A battery stands on the steel floor of a driverless carrier. Design what locates it there.

- Datum: the battery's centre on the floor; x across the vehicle, y along it.
- Battery: 330 × 160 × 265 high, 26 kg, with 4 mm thick, 130 wide ears that reach 16 beyond each end. Holes for M6 at x ±173, y ±50.
- The floor has M6 threads at the same four places.
- The battery is lowered from above by hand, through a hatch, by people who can't see its foot.
- Room: 87 ahead of the centre to a cross wall, and 86 behind it to a neighbour's foot. Across, the floor is free for 200 to either side.
- Load: knocks of 3 g in any level direction, 765 N.
- Indoors. The floor is painted, and batteries are changed often.
- 150 a year.

The tray has to guide a heavy box that is lowered blind, and spare the floor's paint. A channel with a tab at each end does both: 2 mm galvanised sheet, laser-cut and folded four times, with no paint to scrape off.

The walls are 164 apart inside, which gives the battery 2 mm on each side, and stand 40 high, enough to catch it before its ears reach the screw holes. Outside, the channel is 168 wide and fits the room with 2 mm or more at each side.

The channel is 362 long, as far as the ears reach. With open ends nothing stops the battery across the vehicle, and its holes can miss the threads by any amount. So a tab at each end, 60 wide and 40 high, is folded up between the screws with its inner face 2 mm beyond the ear. The holes then miss by 2 mm at most either way, and a nudge brings them over the threads. Over its tabs the tray is 370 long, where the floor is free for 400.

Four 6.6 mm holes let the battery's own screws pass into the floor and clamp the tray with it. But with the battery out, they hold nothing: a tray without screws of its own can slide 2 to 3 mm along the vehicle and further across, and its holes then miss the threads, under a battery that hides them. So it has two 5.5 mm holes beside the ears, at x 174, y 73 and x -174, y -73, for M5 x 8 button-head screws, whose 9.5 mm heads clear the ears by 3 mm. They are tightened while four M6 screws centre the tray on the battery's threads. The floor's designer is asked for two M5 threads to match.

At 3 g each battery screw has 191 N to hold sideways. The knock also tips the battery, as it acts at mid-height, 132 mm up: 765 N × 0.132 m less the weight's 255 N × 0.08 m leaves 81 N m. The two far screws, 130 mm from the edge it tips over, hold that with about 310 N of pull each. An M6 screw bears several kN.

The model, in CadQuery:

```python
"""Battery tray."""

import cadquery as cq

CLEAR = {3: 3.4, 4: 4.5, 5: 5.5, 6: 6.6, 8: 9, 10: 11}  # clearance holes
TRAY_T = 2
BATTERY_W = 330
BATTERY_L = 160
BATTERY_Y = -172
BATTERY_EAR = 16
BATTERY_SCREWS = [(x, BATTERY_Y + y) for x in (-173, 173) for y in (-50, 50)]
TRAY_TAB_W = 60  # stops the battery across the vehicle; stands between its screws
TRAY_SCREWS = [(174, 73), (-174, -73)]  # M5, beside the battery's ears: they hold the tray while the battery is out


def folded(half, high, thickness, plane):
    """Section of a sheet folded up at both ends, half and high to its outer faces; the inside radii are one thickness."""
    bend = 2 * thickness
    return (
        cq.Workplane(plane)
        .moveTo(-half, high)
        .vLineTo(bend)
        .tangentArcPoint((bend, -bend))
        .hLineTo(half - bend)
        .tangentArcPoint((bend, bend))
        .vLineTo(high)
        .hLineTo(half - thickness)
        .vLineTo(bend)
        .tangentArcPoint((-thickness, -thickness))
        .hLineTo(-half + bend)
        .tangentArcPoint((-thickness, thickness))
        .vLineTo(high)
        .close()
    )


half, end, high = BATTERY_L / 2 + 2 * TRAY_T, BATTERY_W / 2 + BATTERY_EAR + 2 * TRAY_T, 40
tray = folded(half, high, TRAY_T, "YZ").extrude(end - 2 * TRAY_T, both=True)  # ends where the tabs' bends begin
tabs = folded(end, high, TRAY_T, "XZ").extrude(TRAY_TAB_W / 2, both=True)

result = (
    tray.union(tabs)
    .copyWorkplane(cq.Workplane("XY", origin=(0, 0, TRAY_T)))
    .pushPoints([(x, y - BATTERY_Y) for x, y in BATTERY_SCREWS])
    .hole(CLEAR[6])
    .copyWorkplane(cq.Workplane("XY", origin=(0, 0, TRAY_T)))
    .pushPoints(TRAY_SCREWS)
    .hole(CLEAR[5])
)
```
